Two optical barrels in a cast housing are pushed rearwards by their fibre plugs, 6 N each, and something must pass that push to the bulkhead behind them. Datum: the housing's middle plane and the underside of its nose, in mm; the face that the slot opens in lies at 0.2.

The barrels' axes are at ±3.125, 4.45 up. Each has a waist 3.0 across between a 3.8 collar in front, its edge chamfered 0.1, and the bulkhead; collar and bulkhead are 0.8 apart. The barrels are in place before this piece, which can only come from below, through a slot 11.5 wide, 0.85 along the axes and 5.5 deep, its roof at 5.7. A sheet floor later closes the slot at 0.15. The piece must stay put while the housing is turned over during assembly, and must not grip the barrels. 500,000 a year.

Coming from below over two waists, the natural form is a comb with two notches open at the top. It is blanked in one stroke from 0.8 mm 304 strip, which fills the space between collar and bulkhead.

The notches are 3.1 mm wide with rounded bottoms, so each waist has 0.05 mm round it and is not gripped. The collar's flat still bears on 0.25 mm of steel a side; 6 N there makes under 5 MPa.

At 11.54 mm the comb is 0.04 mm wider than the slot and holds itself by the press fit. It spans 0.2 to 5.7 mm in height, clear of the floor. The outer webs are 1.1 mm wide, more than the strip's thickness, as blanking wants, and the outer corners are rounded 0.4 mm.

The part in OpenSCAD (millimetres):

```openscad
/* Retainer. Pressed in between the barrels' collars and the bulkhead, it traps the barrels and passes the ferrules' push to the body.
Drawn lying flat: y is the height in the housing, and z runs forward from the bulkhead. */

$fn = 96;

PORT_X = 6.25 / 2;
PORT_Z = 4.45;
SHEET = 0.15;
PLAY = 0.05;
BOTTOM = SHEET + PLAY;
RETAINER_W = 11.5;
RETAINER_T = 0.8;
RETAINER_TOP = 5.7;
RETAINER_R = 0.4;
PRESS = 0.04;
WAIST_D = 3.0;

// (x, height) round the comb; each barrel's waist lies in one of its gaps.
function retainer_corners() =
    let (
        edge = (RETAINER_W + PRESS) / 2,
        gap = WAIST_D / 2 + PLAY,
        right = [
            [edge, BOTTOM], [edge, RETAINER_TOP],
            [PORT_X + gap, RETAINER_TOP], [PORT_X + gap, PORT_Z - gap],
            [PORT_X - gap, PORT_Z - gap], [PORT_X - gap, RETAINER_TOP]
        ]
    )
    concat(right, [for (i = [len(right) - 1 : -1 : 0]) [-right[i][0], right[i][1]]]);

// the floors of the gaps
module rounded_floors() {
    offset(r = -WAIST_D / 2) offset(delta = WAIST_D / 2) children();
}

// the top and bottom corners
module rounded_corners() {
    offset(r = RETAINER_R) offset(delta = -RETAINER_R) children();
}

module retainer() {
    linear_extrude(RETAINER_T)
        rounded_corners()
            rounded_floors()
                polygon(retainer_corners());
}

retainer();
```
